- The housing of a small vacuum gripper: it is cylinder, jaw guide and mount in one.
- Datum: middle of the cylinder's axis; x across, y along the jaws' travel, z up; mm.
- Two opposed pistons with 11 dia. rings, vacuum between them.
- Jaw carriers close to y = ±11.
- Rods along y: 3 dia. at (±11.5, -2.5) and 2 dia. at (±11, 4.5), in flanged bushes 5 and 4 dia., 3 long, at both ends.
- A pin 3 dia. hangs from each 3 mm rod down to z = -7.65 and moves 2.25 each way about y = 0.
- Stem from above: 6.485 dia., shoulder at z = 8, nipple 3.5 dia. x 1.8 with an O-ring 3.5 x 1; locking flat 2.85 from the axis, at z = 10.6.
- Rocker below: 1 thick, bore 3, top at z = -6.65. Its cover meets the body at z = -6.5 with screws at (±7.2, ±9).
- Crash: 100 N upward. Keep it light. 200 a year.

Rings and rods must run parallel, so cylinder and bush seats are finished in one set-up. The body is milled from 6061-T6 bar in four set-ups. Hard anodising gives the 11 mm bore a wearing surface without a liner.

The length is 22 mm, so the end faces are also the stops for the closing carriers. A 10 mm wide rib on top gives the stem a socket 6 mm deep, with 1.75 mm of wall each side. The O-ring's gland below it ends 1.2 mm above the bore, and a tapped M2.5 hole in the rib takes the locking screw.

Each flank is pocketed from below, 8 x 15 mm and 14.8 deep. The pockets give the hanging pins their room and save about 6 g. They leave 1 mm of wall beside the bore, ample for vacuum.

The rocker's pivot is a stub milled on the underside, 2.95 mm in diameter and 2 long, so there is no separate pin to fit.

CAD program (FreeCAD, mm):

```python
"""Body."""

import FreeCAD as App
import Part
from FreeCAD import Vector

LEAD = 0.3  # lead-in of bores and spigots
BREAK = 0.15  # broken edges and the lead-in of small holes
M2 = 2
M2_PITCH = 0.4
M25 = 2.5
NECK_D = 6.5
BODY_W = 36
BODY_L = 22
BODY_TOP = 10
BODY_BOTTOM = -6.5
BODY_CHAMFER = 3.8
HEEL = [(3, 0), (0.85, 0.8), (0, 1.9)]  # the lower corners: in from the side, up from the underside
RIB_W, RIB_TOP = 10, 14
RIB_FOOT, RIB_SETBACK, RIB_R = 10.2, 0.15, 0.3  # above its foot the rib's ends stand back from the body's
SET_SCREW_Z, SET_SCREW_LEAD = 10.6, 0.2  # a ball-end key reaches it over the carrier
BORE_D = 11  # hard anodised and polished
SOCKET_DEPTH = 6
GLAND_D = 5.1
GLAND_H = 1.3
PORT_D = 3.7
POCKET_IN, POCKET_OUT, POCKET_L, POCKET_DEPTH, POCKET_R = 6.5, 14.5, 15, 14.8, 2.75
COVER_SCREW_X = 7.2
COVER_SCREW_Y = 9
COVER_TAP_DEPTH, COVER_DRILL_DEPTH = 4.8, 5.6
PIVOT_D, PIVOT_PLAY, PIVOT_L = 3, 0.05, 2  # the rocker's pivot is part of the body; its hard coat takes up half of the play
DRIVE_X = 11.5
DRIVE_Z = -2.5
DRIVE_ROD_D = 3
STOP_X, STOP_Z, STOP_ROD_D = 11, 4.5, 2
BUSH_WALL = 1
SPOT_D, DRIVE_SPOT, STOP_SPOT = 6.3, 0.6, 1.4  # the spot faces for their flanges: diameter and depths
OWN_DRIVE, OWN_STOP = (-DRIVE_X, DRIVE_Z), (STOP_X, STOP_Z)  # the other jaw, turned half round, takes the other diagonal
OTHER_DRIVE, OTHER_STOP = (DRIVE_X, DRIVE_Z), (-STOP_X, STOP_Z)
DRIVE_HOLES, STOP_HOLES = [OTHER_DRIVE, OWN_DRIVE], [OWN_STOP, OTHER_STOP]
BUSH_SEATS = [(DRIVE_HOLES, DRIVE_ROD_D + 2 * BUSH_WALL, DRIVE_SPOT), (STOP_HOLES, STOP_ROD_D + 2 * BUSH_WALL, STOP_SPOT)]  # places, diameter, depth of the spot face
COVER_SCREWS = [(i * COVER_SCREW_X, k * COVER_SCREW_Y) for i, k in ((1, 1), (-1, 1), (-1, -1), (1, -1))]
UP, DOWN = Vector(0, 0, 1), Vector(0, 0, -1)


def both_sides(half):
    """A closed outline from its right half."""
    return half + [(-x, y) for x, y in reversed(half)]


def rounded_block(width, length, height, radius, x, z):
    """A block with rounded upright edges, centred on (x, 0), its underside at z."""
    block = Part.makeBox(width, length, height, Vector(x - width / 2, -length / 2, z))
    return block.makeFillet(radius, [e for e in block.Edges if e.BoundBox.ZLength > height / 2])


def lead_in(diameter, lead, mouth, inward):
    """The 45 degree countersink at the mouth of a hole."""
    return Part.makeCone(diameter / 2 + lead, diameter / 2, lead, mouth, inward)


BODY_OUTLINE = both_sides([*((BODY_W / 2 - inset, BODY_BOTTOM + rise) for inset, rise in HEEL), (BODY_W / 2, BODY_TOP - BODY_CHAMFER),
                           (BODY_W / 2 - BODY_CHAMFER, BODY_TOP), (RIB_W / 2, BODY_TOP), (RIB_W / 2, RIB_FOOT)])

outline = [Vector(x, BODY_L / 2, z) for x, z in BODY_OUTLINE]
body = Part.Face(Part.makePolygon(outline + outline[:1])).extrude(Vector(0, -BODY_L, 0))

rib = rounded_block(RIB_W, BODY_L - 2 * RIB_SETBACK, RIB_TOP - RIB_FOOT, RIB_R, 0, RIB_FOOT)
rib = rib.makeChamfer(BREAK, [e for e in rib.Edges if e.CenterOfMass.z > RIB_TOP - 0.01])

pivot = Part.makeCylinder((PIVOT_D - PIVOT_PLAY) / 2, PIVOT_L, Vector(0, 0, BODY_BOTTOM - PIVOT_L))
pivot = pivot.makeChamfer(LEAD, [e for e in pivot.Edges if e.CenterOfMass.z < BODY_BOTTOM - PIVOT_L + 0.01])

body = body.fuse(rib).fuse(pivot).removeSplitter()

# Cylinder and bush seats, from both ends
cuts = [Part.makeCylinder(BORE_D / 2, BODY_L, Vector(0, -BODY_L / 2, 0), Vector(0, 1, 0))]
for side in (-1, 1):
    end = side * BODY_L / 2
    inward = Vector(0, -side, 0)
    cuts.append(lead_in(BORE_D, LEAD, Vector(0, end, 0), inward))
    for places, seat, spot in BUSH_SEATS:
        for x, z in places:
            cuts += [
                Part.makeCylinder(seat / 2, BODY_L / 2, Vector(x, end, z), inward),
                Part.makeCylinder(SPOT_D / 2, spot, Vector(x, end, z), inward),
                lead_in(seat, BREAK, Vector(x, end - side * spot, z), inward),
            ]
body = body.cut(cuts)

# The stem's socket, the O-ring's gland and the port
top = Vector(0, 0, RIB_TOP)
body = body.cut([
    Part.makeCylinder(NECK_D / 2, SOCKET_DEPTH, top, DOWN),
    lead_in(NECK_D, LEAD, top, DOWN),
    Part.makeCylinder(GLAND_D / 2, SOCKET_DEPTH + GLAND_H, top, DOWN),
    Part.makeCylinder(PORT_D / 2, RIB_TOP, top, DOWN),
])
set_screw = Vector(0, -BODY_L / 2, SET_SCREW_Z)
body = body.cut([
    Part.makeCylinder(M25 / 2, BODY_L / 2, set_screw, Vector(0, 1, 0)),
    lead_in(M25, SET_SCREW_LEAD, set_screw, Vector(0, 1, 0)),
])

# Pockets in the flanks: they lighten the body and take the drive pins
cuts = [rounded_block(POCKET_OUT - POCKET_IN, POCKET_L, POCKET_DEPTH, POCKET_R, side * (POCKET_IN + POCKET_OUT) / 2, BODY_BOTTOM)
        for side in (-1, 1)]
for x, y in COVER_SCREWS:
    cuts += [
        Part.makeCylinder(M2 / 2, COVER_TAP_DEPTH, Vector(x, y, BODY_BOTTOM), UP),
        Part.makeCylinder((M2 - M2_PITCH) / 2, COVER_DRILL_DEPTH, Vector(x, y, BODY_BOTTOM), UP),
    ]
body = body.cut(cuts)

result = body.removeSplitter()
Part.show(result)
```
